Four small propellers of a palm-sized flying toy turn close to children's hands. This part covers them all from above. Datum: body centre, on the top face of the lower rings.

- Rotor axes: 48 mm out, on the diagonals.
- Lower rings: radius 24.7 to 28.4 mm. Measured from the outward line, each has six-sided holes 1.2 mm across flats and 1.65 mm deep at 0 and ±80° on radius 26.4, and 1.2 mm screws rising 2.2 mm at ±45° on radius 26.5.
- Propellers: tip radius 22.5 mm; blades reach 3.0 mm up, hubs 4.3 mm.
- Canopy: four 3.1 mm bosses end 0.7 mm up at (25.8, 4.2) and its quarter turns, with 1.4 mm screws from below. Each brings 7.5 N. Its inner face is supplied as a surface.
- Frame: under each boss a 4.5 mm post ends level with the datum and seats the screw's head. Midway between the rotors, lamps start 28.4 mm out and stand up to 1.9 mm above the datum.
- An 8 mm probe must not pass; air must.
- Wall hit: 30 N on a rim, shared with the lower ring.
- 100,000 a year.

One polypropylene moulding covers all four rotors, so the rings brace each other and there is one piece to place. Polypropylene is light and bends in a knock.

Each ring stands 3.4 mm high and is hollow from below, with walls of about 0.7 mm. Closed against the lower ring it adds more than half of the joint section that resists the wall hit. Six bars at 8.1 mm pitch, about 1.5 mm wide, leave gaps under 6.7 mm. They arch to 9.5 mm above the seam, which keeps their undersides about 4 mm over the hubs.

The six bars alone would not keep out an 8 mm probe that is pushed. A long bar spans 49 mm. With I = 1.2 × 1.5³ / 12 = 0.34 mm⁴ and 1300 MPa, 0.5 N sideways at its middle would bend it 0.5 × 49³ / (192 × 1300 × 0.34) = 0.7 mm, and 0.65 mm on each side lets the probe, or a finger, through to the blades. So each grille has two cross bars, about 1.5 mm wide and 1 mm deep, 8 mm to either side of the middle and joined to every bar and to the ring. They cut the free lengths to about 16 mm. Taking the ends of such a length as half clamped, 0.65 mm then needs 0.65 × 96 × 1300 × 0.34 / 16³ = 6.7 N. The cross bars cover another 6% of each opening, which leaves about three quarters of it to the air, and add 0.4 g in all.

Three round 1.3 mm pegs crush the flats of the six-sided holes and place each ring without play. Blocks in the hollow carry the pegs and the 0.9 mm pilot holes for the screws. Bridges 0.7 mm thick join neighbouring rings and take the canopy's bosses in shallow sockets. Crescent walls rise from the rings to 0.1 mm below the canopy and shut the gap there.

The part in FreeCAD (millimetres):

```python
"""Cage. z points up, and the brief's datum lies at z = 21.6 (SEAM)."""

from math import asin, cos, degrees, radians, sin, sqrt, tan
import FreeCAD as App
import Part
from FreeCAD import Vector

ARM = 48
ROTORS = {"rear left": 45, "rear right": 135, "front right": 225, "front left": 315}
LOBES = (0, 90, 180, 270)
WALL = 0.7
DRAFT = tan(radians(1))
RING_IN, RING_OUT = 24.7, 28.4
SEAM = 21.6
RING_TOP = 25
PEG_ANGLES, PEG_CIRCLE = (-80, 0, 80), 26.4
PEG_D = 1.3
PEG_LENGTH = 1.4
PEG_BLOCK = 1.5
RING_SCREW_ANGLES, RING_SCREW_CIRCLE, RING_SCREW_SEAT = (-45, 45), 26.5, 19.8  # two screws from below shut each ring
PILOT_BLOCK = 2.6
PIP_D, PIP_CIRCLE = 1.3, 25.6
NOTCH_WIDTH, NOTCH_HEIGHT = 2.4, 0.4
BARS, BAR_PITCH, BAR_WIDTH, BAR_DEPTH = 6, 8.1, 1.5, 1.2
CROSS_BARS, CROSS_DROP = (-8, 8), 0.2  # tie the long bars, so that parting them takes about 6.7 N and not 0.5 N; their tops lie just below the crests
CROWN, KNEE_R, KNEE_Z = 31.2, 23.3, 27.4
UNDER_KNEE, BAR_ROOT = (22.7, 26.35), 24
BAR_PAD_D, BAR_PAD_DROP = 1.6, 0.55
COLLAR_SHIFT, COLLAR_R, COLLAR_LEAN, COLLAR_BACK = 3, 29.7, 0.17, 28.7
CANOPY_WALL = 0.9
DOME = [(0.8, 53.7), (6, 52.7), (11.1, 50), (14.8, 45.9), (17.1, 41.4)]
ALONG_LOBE = [*DOME, (18.9, 37.3), (21.3, 33.4), (25, 30.2), (30, 27.9), (35, 25.8), (41, 23.3)]
BETWEEN_LOBES = [*DOME, (18.3, 37.2), (19.2, 33.2), (21.4, 30.1), (27.2, 27.8), (33.5, 25.7), (41, 23.3)]
LOBE_END = 33.7
DIMPLE_R = 11.5
DIMPLE_X = 35
DIMPLE_Z = 36.3
CLEAR_D = 1.7
RING_SCREW_LENGTH = 4
RING_PILOT = 0.9
BODY_SCREW, BOSS_D = (25.8, 4.2), 3.1

Z_AXIS = Vector(0, 0, 1)


def polar_place(angle, radius=0):
    """The placement that shifts by radius along x and then turns about z."""
    turn = App.Rotation(Z_AXIS, angle)
    return App.Placement(turn.multVec(Vector(radius, 0, 0)), turn)


def copies(shape, places):
    return [shape.transformed(place.toMatrix()) for place in places]


ROTOR_PLACES = [polar_place(a, ARM) for a in ROTORS.values()]
LOBE_PLACES = [polar_place(a) for a in LOBES]


def revolved(edges):
    """A solid about z from the edges of a closed profile."""
    return Part.Face(Part.Wire(edges)).revolve(Vector(), Z_AXIS, 360)


def outline(points):
    """The edges of a closed profile through (r, z) or (r, z, corner radius)."""
    corners = [Vector(p[0], 0, p[1]) for p in points]
    path = []
    for i, (corner, point) in enumerate(zip(corners, points)):
        if len(point) == 2:
            path.append((corner,))
            continue
        radius = point[2]
        back = (corners[i - 1] - corner).normalize()
        ahead = (corners[(i + 1) % len(corners)] - corner).normalize()
        half = back.getAngle(ahead) / 2
        reach = radius / tan(half)
        middle = corner + (back + ahead).normalize() * (radius / sin(half) - radius)
        path.append((corner + back * reach, middle, corner + ahead * reach))
    edges = []
    for here, following in zip(path, path[1:] + path[:1]):
        if len(here) == 3:
            edges.append(Part.Arc(*here).toShape())
        edges.append(Part.makeLine(here[-1], following[0]))
    return edges


def turned(points):
    """A solid about z from (r, z) points."""
    return revolved(outline(points))


def post(d, z0, z1, slope=DRAFT):
    """A round post that is d across at z0 and tapers toward z1."""
    return turned([(0, z0), (d / 2, z0), (d / 2 - slope * abs(z1 - z0), z1), (0, z1)])


def block(x0, x1, y0, y1, z0, z1, slope=DRAFT):
    """A block that has the given sides at z0 and tapers toward z1."""
    lean = slope * abs(z1 - z0)
    wires = []
    for z, inset in ((z0, 0), (z1, lean)):
        a, b, c, d = x0 + inset, x1 - inset, y0 + inset, y1 - inset
        wires.append(Part.makePolygon([Vector(a, c, z), Vector(b, c, z), Vector(b, d, z), Vector(a, d, z), Vector(a, c, z)]))
    return Part.makeLoft(wires, True, True)


def between_rings(solid, radius, slope=DRAFT):
    """What is left of a solid outside four cones that have this radius at the seam and widen downward."""
    return solid.cut(copies(post(2 * (radius + slope * SEAM), 0, SEAM + 2, slope), ROTOR_PLACES))


def bell(inset):
    """The dome flowing into four lobes, inset from the outer face."""
    guides = []
    for rows in (ALONG_LOBE, BETWEEN_LOBES):
        guide = Part.BSplineCurve()
        guide.interpolate(
            Points=[Vector(r, 0, z) for r, z in rows],
            InitialTangent=Vector(1, 0, -0.04),
            FinalTangent=Vector(1, 0, -0.41),
        )
        guides.append(guide)
    sections = []
    for k in range(21):
        ends = []
        for guide in guides:
            u = guide.parameterAtDistance(guide.length() * k / 20, guide.FirstParameter)
            point, along = guide.getD1(u)
            ends.append(point + along.normalize().cross(Vector(0, -inset, 0)))
        lobe, gap = ends
        ring = [
            App.Rotation(Z_AXIS, a).multVec(gap + (lobe - gap) * cos(radians(2 * a)) ** 2)
            for a in range(0, 360, 15)
        ]
        curve = Part.BSplineCurve()
        curve.interpolate(Points=ring, PeriodicFlag=True, Parameters=[float(i) for i in range(25)])
        sections.append(Part.Wire(curve.toShape()))
    loft = Part.makeLoft(sections, True, False, False, 8)
    floor = min(loft.Faces, key=lambda f: f.CenterOfMass.z)
    return loft.fuse(floor.extrude(Vector(0, 0, -4)))


def dimples(inset):
    place = App.Placement(Vector(DIMPLE_X, 0, DIMPLE_Z), App.Rotation(Vector(1, 0, 0), 90))
    return copies(Part.makeSphere(DIMPLE_R + inset), [lobe * place for lobe in LOBE_PLACES])


def collar_cone():
    """The leaning face that a ring's collar and the canopy's edge share."""
    radius = lambda z: COLLAR_R + COLLAR_LEAN * (z - RING_TOP)
    return turned([(0, 18), (radius(18), 18), (radius(34), 34), (0, 34)]).translated(Vector(COLLAR_SHIFT, 0, 0))


def canopy_room(gap=0):
    end = LOBE_END - CANOPY_WALL - gap
    room = bell(CANOPY_WALL + gap).cut(dimples(CANOPY_WALL + gap))
    return room.common(block(-end, end, -end, end, SEAM - 1, 60))


def pilot_hole(z, way, d, depth):
    """For a tapping screw that enters at z, with a lead-in."""
    r = d / 2
    return turned([(0, z), (r + 0.2, z), (r, z + way * 0.3), (r - 0.04, z + way * depth), (0, z + way * depth)])


def crown_arc(top, r, z):
    """An arc that leaves the axis level at height top and ends at (r, z)."""
    radius = (r**2 + (top - z) ** 2) / (2 * (top - z))
    half = asin(r / radius) / 2
    middle = Vector(radius * sin(half), 0, top - radius * (1 - cos(half)))
    return Part.Arc(Vector(0, 0, top), middle, Vector(r, 0, z)).toShape()


def grille_underside():
    """What lies under the bars, inside one ring."""
    crown = (0, CROWN - BAR_DEPTH)
    points = [UNDER_KNEE, (RING_IN, BAR_ROOT), (RING_OUT, BAR_ROOT), (RING_OUT, SEAM), (0, SEAM), crown]
    sides = Part.makePolygon([Vector(r, 0, z) for r, z in points])
    return revolved([crown_arc(crown[1], *UNDER_KNEE)] + sides.Edges)


def grille_dome():
    """The solid dome from which the bars are cut, with a rounded knee."""
    knee_round = 3
    rise = CROWN - KNEE_Z
    radius = (KNEE_R**2 + rise**2) / (2 * rise)
    centre = Vector(0, 0, CROWN - radius)
    knee = Vector(KNEE_R, 0, KNEE_Z)
    foot = Vector(RING_IN + 1.2, 0, RING_TOP - 0.35)
    along = (foot - knee).normalize()
    inward = Vector(along.z, 0, -along.x)
    # The rounding touches the crown's arc from inside and the straight flank
    offset = knee + inward * knee_round - centre
    lead = offset.dot(along)
    shift = -lead - sqrt(lead**2 - offset.dot(offset) + (radius - knee_round) ** 2)
    middle = knee + inward * knee_round + along * shift
    start = centre + (middle - centre).normalize() * radius
    end = knee + along * shift
    rounding = Part.Arc(start, middle + (knee - middle).normalize() * knee_round, end).toShape()
    sides = Part.makePolygon([end, foot, Vector(RING_IN + 0.6, 0, BAR_ROOT - 0.5), Vector(0, 0, BAR_ROOT - 0.5), Vector(0, 0, CROWN)])
    return revolved([crown_arc(CROWN, start.x, start.z), rounding] + sides.Edges)


def grille():
    dome = grille_dome()
    half, places = BAR_WIDTH / 2 + 0.08, [(k - (BARS - 1) / 2) * BAR_PITCH for k in range(BARS)]
    # A quarter turn keeps the dome's seam line off the ties
    lowered = dome.rotated(Vector(), Z_AXIS, 90).translated(Vector(0, 0, -CROSS_DROP))
    ties = [lowered.common(block(x - half, x + half, -RING_OUT, RING_OUT, BAR_ROOT - 1, CROWN + 1)) for x in CROSS_BARS]
    bars = dome.common(Part.Compound([block(-RING_OUT, RING_OUT, y - half, y + half, BAR_ROOT - 1, CROWN + 1) for y in places]))
    crests = [
        e for e in bars.Edges
        if max(v.Z for v in e.Vertexes) > RING_TOP and abs(e.Vertexes[0].Y - e.Vertexes[-1].Y) < 0.15
    ]
    bars = bars.makeFillet(0.4, crests)
    # A round swelling under the middle of each long bar, on which an ejector pin bears
    pads = []
    for y in places[1:-1]:
        top = CROWN - (CROWN - KNEE_Z) * (y / KNEE_R) ** 2 - BAR_PAD_DROP
        pads.append(post(BAR_PAD_D, top, top - 2, -DRAFT).translated(Vector(0, y, 0)))
    return bars.multiFuse(ties + pads).cut(grille_underside())


def peg_places():
    return [polar_place(a, PEG_CIRCLE) for a in PEG_ANGLES]


def ring_screw_places():
    return [polar_place(a, RING_SCREW_CIRCLE) for a in RING_SCREW_ANGLES]


def ring_groove(floor, corner, peg_block, screw_block):
    """The hollow of a half ring, from the seam to its floor, broken by the blocks that carry pegs and screws."""
    r0, r1 = RING_IN + WALL + 0.1, RING_OUT - WALL
    groove = turned([(r0, SEAM), (r1, SEAM), (r1 - 0.05, floor, corner), (r0 + 0.05, floor)])
    for places, width in ((peg_places(), peg_block), (ring_screw_places(), screw_block)):
        groove = groove.cut(copies(block(-3, 3, -width / 2, width / 2, SEAM, floor + (floor - SEAM), -DRAFT), places))
    return groove


def guard():
    """One upper ring with its grille, still solid."""
    ring = turned([(RING_IN + 0.1, SEAM), (RING_OUT, SEAM), (RING_OUT - 0.06, RING_TOP, 2.6), (RING_IN + 0.05, RING_TOP, 0.4), (RING_IN, BAR_ROOT)])
    # The ring's seam line goes where a bar and the collar cover it
    ring = ring.rotated(Vector(), Z_AXIS, 180 - degrees(asin(BAR_PITCH / 2 / RING_IN)))
    tip = SEAM - PEG_LENGTH
    peg = turned([(0, SEAM), (PEG_D / 2, SEAM), (PEG_D / 2, tip + 0.3), (PEG_D / 2 - 0.2, tip), (0, tip)])
    solid = ring.multiFuse([grille()] + copies(peg, peg_places()))
    pip = post(PIP_D, RING_TOP + 0.1, RING_TOP - 0.15, 0.6).translated(Vector(PIP_CIRCLE, 0, 0))
    pilot = pilot_hole(SEAM, 1, RING_PILOT, RING_SCREW_SEAT + RING_SCREW_LENGTH + 0.5 - SEAM)
    # A notch in the seam, where a blade parts the halves
    notch = block(RING_IN - 1, RING_IN + WALL, -NOTCH_WIDTH / 2, NOTCH_WIDTH / 2, SEAM, SEAM + NOTCH_HEIGHT, 0.2)
    return solid.cut([pip, notch] + copies(pilot, ring_screw_places()))


def collars():
    """Four crescent walls that rise from the rings to the canopy's edge."""
    walls = canopy_room(0.1).cut(copies(collar_cone(), ROTOR_PLACES))
    return walls.common(Part.Compound(copies(post(2 * COLLAR_BACK, SEAM, 33), ROTOR_PLACES)))


def make_cage():
    x, y = BODY_SCREW
    # The bridge joins two rings under a lobe and takes the canopy's boss
    bridge = between_rings(block(x - 6, x + 2.3, -11, 11, SEAM, SEAM + WALL), RING_OUT - 0.4)
    # The socket's seam line faces the ring, inside the collar
    socket = post(BOSS_D + 0.3 + 2 * WALL, SEAM, SEAM + WALL + 1).rotated(Vector(), Z_AXIS, 75)
    bridge = bridge.fuse(socket.translated(Vector(x, y, 0))).removeSplitter()
    bridge = bridge.cut(post(BOSS_D + 0.5, SEAM + WALL + 2, SEAM + WALL, 0.05).translated(Vector(x, y, 0)))
    bridge = bridge.cut(Part.makeCylinder(CLEAR_D / 2, 3 * SEAM, Vector(x, y, 0)))

    cage = collars().multiFuse(copies(bridge, LOBE_PLACES) + copies(guard(), ROTOR_PLACES)).removeSplitter()
    groove = ring_groove(RING_TOP - WALL, 1.85, PEG_BLOCK, PILOT_BLOCK)
    return cage.cut(copies(groove, ROTOR_PLACES))


result = make_cage()
Part.show(result)
```
